A welding robot carries its wire feeder on top of the elbow, and this part is the seat between them. From the middle of the arm's mounting pads, x forward and y left, the pads have M8 threads at x = ±130, y = ±28 mm. The feeder's foot lies 45 mm above them, spans x = −170 to 150 and y = ±82, and takes M6 screws from above at x = −120 and 110, y = ±74. A hose clamp, 59 mm long, stands at the same level to the right, with M6 screws at x = 50, y = −94 and −134. Feeder and hose weigh 350 N and swing with the arm. Nobody can hold a nut under the feeder once it is on. Annual quantity: 1,500.

Pads close to the middle and screws further out, 45 mm higher, suggest a hat section. It is laser-cut from 4 mm S235 and folded four times, 320 mm long like the feeder's foot.

The floor is about 100 mm wide and has four 9 mm holes for the M8 screws, which go in before the feeder. Two walls rise to flanges at the feeder's level. The left flange ends at 102 mm, and the right one runs on to 148 to carry the hose clamp, so no second bracket is needed.

Six 8.7 mm holes take pressed-in M6 clinch nuts, so every screw is driven from above. Even with all 350 N at the hose clamp, a 64 mm lever gives 22 N·m. From the 30 mm wide clamp the load spreads at about 45°, so 30 + 2 × 64 = 158 mm of the wall carries it. Over 158 × 4² / 6 = 421 mm³ that is 53 MPa, under a quarter of the steel's 235 MPa yield, which leaves room for swinging loads. The cut rim is chamfered 0.5 mm for hands, hoses and powder coat.

CAD program (CadQuery, mm):

```python
"""Feeder bracket. Origin level with the pads' faces, 10 mm behind their middle; x points right, y forward and z up."""

import cadquery as cq

EDGE = 0.5
CLEARANCE = {3: 3.4, 4: 4.5, 5: 5.5, 6: 6.6, 8: 9, 10: 11, 12: 13.5, 16: 17.5, 20: 22}
CLINCH_HOLE = 8.7
FEEDER_PADS, FEEDER_PAD_SPREAD = (-130, 130), 28
HOSE_CLAMP_SCREWS = 40  # DIN 3015-1 block clamp, group 4
FEEDER_RISE, FEEDER_X, FEEDER_SCREWS = 45, (-170, 150), [(x, y) for x in (-120, 110) for y in (-74, 74)]
HOSE_CLAMP_AT = (50, -114)
STRIP_T = 4


def bend_radius(t):
    """Inside radius: one thickness in sheet, as is usual for mild steel, and more in plate."""
    return t if t <= 6 else 1.5 * t


FEEDER_FEET = [(x, side * FEEDER_PAD_SPREAD) for x in FEEDER_PADS for side in (-1, 1)]
FEEDER_MID = sum(FEEDER_X) / 2
FEEDER_CLAMP_SEAT = (-HOSE_CLAMP_AT[1], HOSE_CLAMP_AT[0] - FEEDER_MID)

left, right = -102, 34 - HOSE_CLAMP_AT[1]
outer, inner = 52, 52 - STRIP_T
under = FEEDER_RISE - STRIP_T

part = (
    cq.Workplane("XZ")
    .polyline([
        (left, FEEDER_RISE), (-inner, FEEDER_RISE), (-inner, STRIP_T),
        (inner, STRIP_T), (inner, FEEDER_RISE), (right, FEEDER_RISE),
        (right, under), (outer, under), (outer, 0),
        (-outer, 0), (-outer, under), (left, under),
    ])
    .close()
    .extrude((FEEDER_X[1] - FEEDER_X[0]) / 2, both=True)
)

# insides of the bends, then their outsides
part = (
    part.edges("|Y")
    .filter(lambda e: abs(e.Center().x) < 60 and 1 < e.Center().z < FEEDER_RISE - 1)
    .fillet(bend_radius(STRIP_T))
)
part = (
    part.edges("|Y")
    .filter(lambda e: abs(e.Center().x) < 60 and not 1 < e.Center().z < FEEDER_RISE - 1)
    .fillet(bend_radius(STRIP_T) + STRIP_T)
)

# the four cut faces of the strip: its sides and its ends
part = part.faces("<Y or >Y or <X or >X").edges().chamfer(EDGE)

feet = (
    cq.Workplane("XY", origin=(0, -FEEDER_MID, -1))
    .pushPoints([(-y, x) for x, y in FEEDER_FEET])
    .circle(CLEARANCE[8] / 2)
    .extrude(STRIP_T + 2)
)
nuts = (
    cq.Workplane("XY", origin=(0, 0, under - 1))
    .pushPoints(
        [(-y, x - FEEDER_MID) for x, y in FEEDER_SCREWS]
        + [(FEEDER_CLAMP_SEAT[0] + way * HOSE_CLAMP_SCREWS / 2, FEEDER_CLAMP_SEAT[1]) for way in (-1, 1)]
    )
    .circle(CLINCH_HOLE / 2)
    .extrude(STRIP_T + 2)
)

result = part.cut(feet).cut(nuts)
```
